- Carries the two front wheels of a toaster's wire belt and turns with them, at up to 2.5 rpm.
- All positions are distances from the middle of the shaft, the same on both sides.
- Bearings: plain bronze bushes, 8 mm bore, from 91 to 98 mm. They must also locate the shaft endways.
- Wheels: 10.1 mm bore, hubs from 69 to 84 mm. Each is locked by one M4 set screw at 75 mm; both screws point the same way.
- In a jam each of the belt's two runs can pull with about 120 N, shared by the wheels.
- It works beside a heating element, among crumbs, and cannot be oiled in service.
- 3,000 a year.

Strength hardly matters here. Each wheel takes half the pull of both runs, 120 N, about 13 mm from the middle of a bearing: 1,560 N·mm, or about 18 MPa where a flat thins the 10 mm bar. The wheel and bearing bores set the sizes.

I turn it from 10 mm stainless 303 bar, which resists rust and cuts freely. The middle stays at stock diameter, so only the ends need turning.

The journals are 7.92 mm, for 0.08 mm of running play in the bushes. Their shoulders stand at 90.3 mm, 0.7 mm short of each bush, and locate the shaft endways while leaving room for heat. The journals end at 101 mm, 3 mm beyond the bushes.

Under each set screw is a milled flat, 10 mm long and 0.8 mm deep. The screw then locks the wheel positively, and any burr it raises stays below the round, so the wheel still slides off. Chamfers of 0.4 mm ease assembly.

CAD program (FreeCAD, mm):

```python
"""Idler shaft. Along z, with a flat toward +x under each set screw."""

import FreeCAD as App
import Part
from FreeCAD import Vector

WHEEL_X = 84
SHAFT_D, JOURNAL_D, SHOULDER_X, IDLER_END = 10, 7.92, 90.3, 101
FLAT_L, SHAFT_FLAT = 10, 4.2  # flats, from the axis
SET_Z = 9


def chamfered_rod(d, half_length):
    rod = Part.makeCylinder(d / 2, 2 * half_length, Vector(0, 0, -half_length))
    rims = [e for e in rod.Edges if isinstance(e.Curve, Part.Circle)]
    return rod.makeChamfer(0.4, rims)


journal = chamfered_rod(JOURNAL_D, IDLER_END)
flats = [
    Part.makeBox(
        SHAFT_D,
        SHAFT_D,
        FLAT_L,
        Vector(SHAFT_FLAT, -SHAFT_D / 2, k * (WHEEL_X - SET_Z) - FLAT_L / 2),
    )
    for k in (-1, 1)
]

shaft = chamfered_rod(SHAFT_D, SHOULDER_X).fuse(journal).cut(flats).removeSplitter()

result = shaft
Part.show(result)
```
